The open end of an underwater battery case needs a rim for its lid to seal on. Datum: the seal face.

Behind the rim the case body is 230 × 190 mm outside and 206 × 166 mm inside. It consists of two halves, with seams at mid-height of the 190 mm walls. The lid holds an O-ring on a 218 × 178 mm path with 10 mm corners. Cell trays of 204 × 164 mm, with 8 mm corners, slide through.

A toggle latch sits at mid-height on each 190 mm wall, with M4 screws 27 and 43 mm behind the datum. One 190 mm wall also takes a connector and a relief valve, both 5/8-18 and up to 29 mm across corners. It faces an opening that reaches 63 mm back from the datum and 80 mm above and below the middle.

Outside pressure is 1.0 MPa, in sea water. Make 24 a year.

An O-ring can leak where a seam crosses its face, so the rim is a single frame milled from plate. The body's seams stop at the one weld that runs all round its back, where a 3 mm bevel prepares the joint. Seal face and threads are cut after welding and heat treatment, so distortion is machined away.

The walls match the body at 12 mm, and the O-ring runs down their middle. The inside corners have a 10 mm radius, which leaves more land behind the ring there and still lets the trays through.

A length of 58 mm puts the rear latch screws 15 mm from the weld. The two ports stand 28 mm behind the face and 45 mm above and below the middle, clear of the latch and within the opening. Bending there, before the holes' own effect, stays below 35 MPa. The M4 threads are blind, 7.5 mm deep, so they open no leak path. Hard anodising covers the finished case.

CAD program (build123d, mm):

```python
"""Battery mouth. A frame of one piece, so that no seam crosses the lid's O-ring; the body's seams end in the weld that runs all round it. The seal face lies at z = 392, and the frame runs back from it to z = 334."""

from build123d import *

PORT = 15.875  # 5/8-18 UNF, the thread of wet-mate bulkhead connectors
PITCH = {3: 0.5, 4: 0.7, 5: 0.8, 6: 1, 8: 1.25, 10: 1.5, 12: 1.75, PORT: 1.411}
CASE_W = 230
CASE_H = 190
CASE_WALL = 12
CASE_R = 12
CASE_L = 392
MOUTH_L = 58
MOUTH_R = 10
CASE_PORT = 364
CASE_PORT_Z = 45
WELD_BEVEL = 3
LATCH_AT = 375
LATCH_HOLES = (-10, -26)
DOWN = (Align.CENTER, Align.CENTER, Align.MAX)
X = Vector(1, 0, 0)
Z = Vector(0, 0, 1)
BOTH = (-1, 1)


def facing(at, way, x=None):
    return Location(Plane(at, x_dir=x, z_dir=way))


def drill(places, d, depth):
    with Locations(*places):
        Cylinder(d / 2, depth, align=DOWN, mode=Mode.SUBTRACT)


def tap(places, d, depth):
    """A blind thread; its core hole goes two pitches deeper."""
    drill(places, d, depth)
    drill(places, round(d - PITCH[d] + 0.01, 1), depth + 2 * PITCH[d])


LATCHES = [facing((k * CASE_W / 2, 0, LATCH_AT), X * k, Z) for k in (1, -1)]
CASE_INSIDE = (CASE_W - 2 * CASE_WALL, CASE_H - 2 * CASE_WALL)

with BuildPart() as mouth:
    with BuildSketch(Plane.XY.offset(CASE_L)):
        RectangleRounded(CASE_W, CASE_H, CASE_R)
        RectangleRounded(*CASE_INSIDE, MOUTH_R, mode=Mode.SUBTRACT)
    extrude(amount=-MOUTH_L)
    chamfer(mouth.faces().sort_by(Axis.Z)[0].outer_wire().edges(), WELD_BEVEL)
    drill([facing((-CASE_W / 2, k * CASE_PORT_Z, CASE_PORT), -X) for k in BOTH], PORT, CASE_WALL)
    tap([p * Pos(x, 0, 0) for p in LATCHES for x in LATCH_HOLES], 4, 7.5)

result = mouth.part
```
